Below the white shell of a mobile robot's head, a cover must close the front and sides yet leave a laser scanner at least 185° of view. Measure from the scanner's axis and the floor; the scan plane is 70 mm up. The shell's outline is 650 wide, with a 340 wide front 48 ahead of the axis, chamfers ending 63 further back and 30 mm corner radii. The shell is 2 thick and starts 115 up; the deck's edge lies 8 inside the outline. A 4 mm bumper band, its outer face 3 inside the outline, ends 63 up and 85 behind the axis, and carries the cover. On each side a lug that holds the band lies flat against its inner face, from 44 to 84 behind the axis and 42 to 78 up. Corner lamps fill heights 93.6 to 105.6, from 57 behind the axis to 100 along each chamfer. The cover bears only its own weight and knocks; 300 are needed a year.

Between the shell's inner face and the deck's edge there are 6 mm. A 4 mm S235 sheet leaves 1 mm on each side and lines up with the bumper band. It is laser-cut flat, then bent over a radius punch, with 27 mm outside radii.

The scanner decides the lower edge. It runs at 77 mm, 7 mm above the scan plane, all round the front and both corners. Only from 49 mm behind the scanner's axis do two feet, each 36 mm long, reach down to the band, where they are welded from outside. The lugs lie behind that seam, so its inner side is ground flush. The sight line past them is arctan(49/322) = 8.7° behind square on each side, so the cover itself leaves about 197°. The lugs' front edges, at arctan(44/318) = 7.9°, leave about 196°.

The top edge at 130 mm laps 15 mm behind the shell. The lamp slots are 13 mm high, 0.5 mm clear all round. A strip 16 mm high remains between lamp and scanner slot, which is why I keep the full 4 mm.

The part in CadQuery (millimetres):

```python
"""Skirt."""

import math
import cadquery as cq

SIDES = (-1, 1)
HEAD_HALF, FRONT_X, FRONT_HALF, CORNER_X, CORNER_R = 325, 285, 170, 222, 30
CHAMFER_ANGLE = math.degrees(math.atan2(FRONT_X - CORNER_X, HEAD_HALF - FRONT_HALF))
SKIRT_T = 4
SKIRT_INSET = 3
SKIRT_TOP = 130
SCAN_SLOT_END, SCAN_SLOT = 188, (63, 77)  # the slot runs on round both side corners
LENS_T = 12
LENS_BACK = 180
LENS_END = 100
BOARD_T, LAMP_SPACERS = 1.6, (3, 5)
RAIL_TOP = 78
WALL_FRONT = 151
DECK_T = 6
DECK_TOP = RAIL_TOP + DECK_T


def symmetric(points):
    """Half an outline, completed about the x axis."""
    return [*points, *[(x, -y) for x, y in reversed(points)]]


def head_corners(inset, back):
    """The head's outline in plan, so far inside the shell's face, from the right rear to the left rear."""
    side = (CORNER_X - inset * math.tan(math.radians(45 - CHAMFER_ANGLE / 2)), inset - HEAD_HALF)
    front = (FRONT_X - inset, inset * math.tan(math.radians(CHAMFER_ANGLE / 2)) - FRONT_HALF)
    return symmetric([(back, inset - HEAD_HALF), side, front])


def on_chamfer(side, along, inset):
    """A place in plan on the head's chamfer, so far along from the side corner and so far inward."""
    a = math.radians(CHAMFER_ANGLE)
    return (
        CORNER_X + along * math.sin(a) - inset * math.cos(a),
        side * (HEAD_HALF - along * math.cos(a) - inset * math.sin(a)),
    )


LENS_Z = DECK_TOP + sum(LAMP_SPACERS) + BOARD_T


def lens_zone(side, grow):
    """What lies between a lens's two ends, in plan."""
    ends = [on_chamfer(side, LENS_END + grow, inset) for inset in (60, -20)]
    return [
        (LENS_BACK - grow, side * (HEAD_HALF - 60)),
        *ends,
        (ends[1][0], side * (HEAD_HALF + 20)),
        (LENS_BACK - grow, side * (HEAD_HALF + 20)),
    ]


def head_block(inset):
    """The head's outline as a solid block of the skirt's height, its front corners rounded."""
    low = SCAN_SLOT[0]
    return (
        cq.Workplane("XY", origin=(0, 0, low))
        .polyline(head_corners(inset, WALL_FRONT + 1))
        .close()
        .extrude(SKIRT_TOP - low)
        .edges("|Z and (not <X)")
        .fillet(CORNER_R - inset)
    )


def make_skirt():
    """Its two feet are welded to the bumper band; the scanner looks out between them. The scanner's axis is at x = 237, y = 0; z = 0 is the floor."""
    low, high = SCAN_SLOT
    skirt = head_block(SKIRT_INSET).cut(head_block(SKIRT_INSET + SKIRT_T))
    scan_slot = (
        cq.Workplane("XY", origin=(FRONT_X, 0, low))
        .box(2 * (FRONT_X - SCAN_SLOT_END), 2 * HEAD_HALF, 2 * (high - low))
        .edges("|Y")
        .fillet(5)
    )
    skirt = skirt.cut(scan_slot)
    for s in SIDES:
        lens = (
            cq.Workplane("XY", origin=(0, 0, LENS_Z - 0.5))
            .polyline(lens_zone(s, 0.5))
            .close()
            .extrude(LENS_T + 1)
        )
        skirt = skirt.cut(lens)
    return skirt


result = make_skirt()
```
